- One of two side plates of a model crane's column. Together they carry the boom pivot and the lift cylinder.
- Datum: centre of the round base flange's top, 78 mm across; x backward, z up.
- Pivot boss, 10 mm diameter: (35, 133.5). Link pin, 5 mm: (45, 123). Cylinder foot pin, 5 mm: (-19.5, 36).
- Between the plates stands a cylinder barrel 17.5 mm thick. Its 20 mm gland lies 54.6 to 70.3 mm from the foot pin. With the boom down, the cylinder points at (15.9, 105.5). There the pin at the end of its rod crosses the plane of both plates, in spacers of 6.2 mm diameter.
- Outside, the boom's arms swing past 11.5 mm from the middle plane.
- Loads for the pair: 10 N m from the boom, 530 N from the cylinder.
- 600 a year, indoor use.

Each plate has to fit between the barrel, 8.75 mm from the middle, and the boom, 11.5 mm from it. A 2 mm plate from 9 to 11 mm leaves 0.25 mm inside and 0.5 mm outside.

S235 is laser-cut and then welded to the flange. The two 5 mm pin holes are reamed in line after welding, since the heat would pull finished holes apart. The pivot hole is 10.1 mm, so the boss slips in before it is welded.

The gland is wider than the space between the plates, so the front edge runs back from the foot in a hollow of 34.5 mm radius and then rises steeply to the pivot. It clears the gland by nearly 2 mm, and the spacers on the rod's pin by 1.4 mm.

This leaves a neck about 25 mm wide below the link pin. If the pair took the whole 10 N m there, the stress would be 10,000 / (2 × 2 × 25² / 6) = 24 MPa. The foot is 58 mm long for the weld.

CAD program (CadQuery, mm):

```python
"""Column cheek, drawn lying flat: x is the brief's x, y is the brief's z, and z = 0 is the middle of its thickness."""

import math
import cadquery as cq

RING_TOP = 90
COLUMN_T = 2
COLUMN_FOOT = (-25, 33)
LIFT_PIVOT, LIFT_ANCHOR, LIFT_FOOT = (35, 223.5), (45, 213), (-19.5, 126)
BOSS_D = 10
PIN_D = 5


def polar(r, angle):
    return r * math.cos(math.radians(angle)), r * math.sin(math.radians(angle))


def belt(*circles):
    """The outline of a belt that runs anticlockwise round circles (x, y, radius); a negative radius is a hollow, 0 a corner."""
    normals = []
    for (x0, y0, r0), (x1, y1, r1) in zip(circles, circles[1:] + circles[:1]):
        normals.append(math.degrees(math.atan2(y1 - y0, x1 - x0) - math.acos((r0 - r1) / math.hypot(x1 - x0, y1 - y0))))
    outline = cq.Workplane("XY")
    for k, (x, y, r) in enumerate(circles):
        sweep = (normals[k] - normals[k - 1]) % 360 - (360 if r < 0 else 0)
        offsets = [polar(r, normals[k - 1] + sweep * f) for f in (0, 0.5, 1)]
        start, middle, end = [(x + dx, y + dy) for dx, dy in offsets]
        outline = outline.lineTo(*start) if k else outline.moveTo(*start)
        if r:
            outline = outline.threePointArc(middle, end)
    return outline.close()


def on_column(point):
    return point[0], point[1] - RING_TOP


pivot, anchor, foot = map(on_column, (LIFT_PIVOT, LIFT_ANCHOR, LIFT_FOOT))

result = (
    belt((COLUMN_FOOT[0], 0, 0), (COLUMN_FOOT[1], 0, 0), (*anchor, 5), (*pivot, 6.8), (-22, 80, -34.5), (*foot, 6))
    .extrude(COLUMN_T)
    .translate((0, 0, -COLUMN_T / 2))
    .faces(">Z")
    .workplane(origin=(0, 0, 0))
    .pushPoints([pivot])
    .hole(BOSS_D + 0.1)
    .pushPoints([anchor, foot])
    .hole(PIN_D)
)
```
